Under the cap of a robot joint, supply and data cables cross above a circuit board and need a fixed place to be tied, so that the joint's motion can't pull at their terminals. Four posts with M3 threads stand on a 124 mm circle at 45° to the limb, and the cap's bosses press down on them from above; the cap, which comes down over the part, is 136 mm wide inside at its rim. The middle must stay open for a turning cable tube and its encoder, and toward the limb a way 33 mm wide must stay free for cables and a screwdriver. Little height is to spare, the load is a few newtons, and 200 are needed a year.

Height is short, so the part is a flat sheet, 1 mm thick, clamped between posts and cap by screws that are there anyway. Stainless steel is stiff enough at that thickness and needs no coating that could flake onto the board. Laser cutting and deburring make it complete.

It is a ring, 132 mm outside and 116 inside, which leaves 2 mm to the cap's rim and keeps the whole middle open. The 8 mm width leaves 2.3 mm of metal on each side of the 3.4 mm screw holes. On the limb's side the ring is cut away, which opens a gap of about 65 mm, wider than the 33 asked for, so cables can be laid in from the side and not threaded. A plain cut would leave a sharp point of 31° on each side of this gap, which can cut insulation and fingers, so both points are rounded to a radius of 1 mm.

Two rounded tongues, 8 mm wide, reach 7 mm inward from the ring to the left and right of the limb. Each has a 2 x 4 mm slot for a cable tie.

CAD program (OpenSCAD, mm):

```openscad
// Large cable plate. A ring with two tongues that the cables are tied to.

$fn = 96;

d = 146;
post_r = 62;
cable_plate_t = 1;
clearance = 3.4;  // M3

ring_r = post_r + 4;
ring_bore_r = post_r - 4;
ring_fn = 360;
gap_x = post_r * 0.8;
tip_r = 1;
eps = 0.01;

module ring() {
    difference() {
        circle(ring_r, $fn = ring_fn);
        circle(ring_bore_r, $fn = ring_fn);
        translate([gap_x, -d / 2]) square([post_r, d]);
    }
}

module tongue() {
    difference() {
        offset(r = 2) square([10 - 2 * 2, 8 - 2 * 2], center = true);
        square([2, 4], center = true);
    }
}

// What rounding takes off the point between the ring's bore and the gap, on the +y side
module tip_cut() {
    centre_r = ring_bore_r + tip_r;
    x = gap_x - tip_r;
    y = sqrt(centre_r^2 - x^2);
    tip_y = sqrt(ring_bore_r^2 - gap_x^2);
    difference() {
        polygon([
            [x, y],
            [x, y] * (ring_bore_r - eps) / centre_r,
            [gap_x + eps, tip_y - 2 * eps],
            [gap_x + eps, y]
        ]);
        translate([x, y]) circle(tip_r);
    }
}

linear_extrude(cable_plate_t)
    difference() {
        union() {
            ring();
            for (a = [90, 270])
                rotate(a) translate([post_r - 6, 0]) tongue();
        }
        for (a = [45 : 90 : 315])
            rotate(a) translate([post_r, 0]) circle(d = clearance);
        // the gap's two sharp points, beside cables and fingers
        tip_cut();
        mirror([0, 1]) tip_cut();
    }
```
